This is the part of a blade server's locking lever that the hand holds. It covers a steel arm. Datum: middle of the blade's front face, underside; x right, y back, z up, mm.

- Spine of the arm: 2 thick, front face at y -11.9, z 7.8 to 18.2, ending at x -59. It has 2.5 holes at x -33 and -54, z 12.5.
- Upright of the arm: front face at y -6, x -14 to 2, top at z 18.2. A captive screw's 8.5 collar stands ahead of it at x -6, z 12.5.
- Between the two, the steel runs left from the upright with its front face still at y -6, then cranks forwards at 60° to the spine, from x -18.8 to -28. It is 2 thick and as high as the spine.
- Fingers reach behind the grip; the panel is at y 0.
- Pull: 50 N forwards, also when it falls on one end.
- Room: below z 25, as drives come out above; above z 2, where a label slides out; no further forward than y -17.
- 100,000 a year.

The steel spine takes the bending, so the grip only has to be smooth and stay on. It is moulded in flame-retardant PC-ABS, with walls of 1.6 and its back open, so that it parts straight off the core.

Across the fingers' width, x -62.5 to -24, it is a band only 4.5 deep. Its front is at y -17, as far forward as the room allows, and its back at y -12.5. That leaves 12.5 to the panel, as a man's fingertip is about 12 thick. With the spine's front face at y -11.9, the band's back would be at y -9, and the 9 behind it about 3 too little. So the arm's designer is asked to move the spine 3.5 forwards, its front face to y -15.4. The crank then runs on at 60° to x -30, and the nearer peg hole, only 1.7 from its bend, is drilled after bending. The grip is drawn to suit and fits only the moved spine. Its top is at z 20.1, so that the draft of the deeper core still clears the spine by 0.1. A hook closes the left end, and a 5.5 leg the right.

Two 2.4 pegs pass through the spine and are heat-staked behind it to heads of 4 x 0.8. A forward pull loads them in tension: at one end of the band, 50 N puts 50 x 30 / 21 = 71 N on the nearer peg, or 71 / 4.5 = 16 MPa. The heads end 0.1 inside the band's back, but that back is open over a height of 13, so fingertips sink in and touch them. They must be staked flat and smooth, with rounded edges and no flash.

On the right a flange covers the arm's upright, with a 9 mm hole for the screw's collar. A shallow recess marks the front.

CAD program (CadQuery, mm):

```python
"""Ejector grip, drawn with its pegs staked. They are moulded straight, 2.4 x 4.2."""

import cadquery as cq

HEIGHT = 50
ARM_T = 2
ARM_Y = -6
THUMB = (-6, 12.5)
# Leaves 12.5 for the fingers; the arm's spine must move 3.5 forwards, its front face to y -15.4
GRIP_X, GRIP_Z, GRIP_Y, GRIP_WALL = (-66, -18.5), (3.5, 20.1), (-4.5, -17), 1.6
GRIP_BAND, GRIP_HOOK, GRIP_LEG = 4.5, 3.5, 5.5
PEG_X = (-33, -54)
PEG_D = 2.4
PEG_HEAD = (4, 0.8)


def across(y):
    """Workplane with x and z."""
    return cq.Workplane("XZ", origin=(0, y, 0))


def area(plane, x, y):
    """Rectangle between pairs of limits."""
    return plane.center(sum(x) / 2, sum(y) / 2).rect(abs(x[1] - x[0]), abs(y[1] - y[0]))


def outline(plane, x, z, r):
    """Rectangle between pairs of limits, with its upper right corner rounded."""
    return (
        plane.moveTo(x[0], z[0])
        .lineTo(x[1], z[0])
        .lineTo(x[1], z[1] - r)
        .tangentArcPoint((-r, r))
        .lineTo(x[0], z[1])
        .close()
    )


def grip_body(inset):
    (left, right), (low, high), (back, front) = GRIP_X, GRIP_Z, GRIP_Y
    return (
        area(across(back), (left + inset, right - inset), (low + inset, high - inset))
        .extrude(back - front - inset, taper=1)
        .faces("<Y").edges("<X").fillet(6 - inset)
        .faces("<Y").edges(">X").fillet(4 - inset)
    )


def finger_room():
    return (
        area(cq.Workplane("XY"), (GRIP_X[0] + GRIP_HOOK, GRIP_X[1] - GRIP_LEG), (GRIP_Y[1] + GRIP_BAND, 10))
        .extrude(HEIGHT, both=True)
        .edges("|Z").fillet(1.5)
    )


right, high, (back, front), w = GRIP_X[1], GRIP_Z[1], GRIP_Y, GRIP_WALL
grip = (
    grip_body(0)
    .union(outline(across(back), (right - 1, 3.6), (5.8, high), 4.6).extrude(back - ARM_Y + w, taper=1))
    .cut(finger_room())
)

# Open back, seat of the arm's upright, and two pegs that are staked behind it
seat = [(-15, back), (-15, ARM_Y), (right - 0.4, ARM_Y), (right - w - 1, ARM_Y - 2), (right - w - 1, back)]
grip = (
    grip.cut(grip_body(w))
    .cut(cq.Workplane("XY", origin=(0, 0, 7)).polyline(seat).close().extrude(high - w - 7))
    .cut(outline(across(back), (-16, 2.2), (5, high - w), 3).extrude(back - ARM_Y))
)
for y, (d, length) in ((front + w, (PEG_D, ARM_T)), (front + w + ARM_T, PEG_HEAD)):
    pegs = across(y).pushPoints([(x, THUMB[1]) for x in PEG_X]).circle(d / 2).extrude(-length)
    grip = grip.union(pegs)

thumb_hole = across(ARM_Y).center(*THUMB).circle(9 / 2).extrude(w, both=True)
recess = area(across(front), (-57.5, -42), (5, 18.6)).extrude(-0.3).edges("|Y").fillet(0.8)

result = grip.cut(thumb_hole).cut(recess)
```
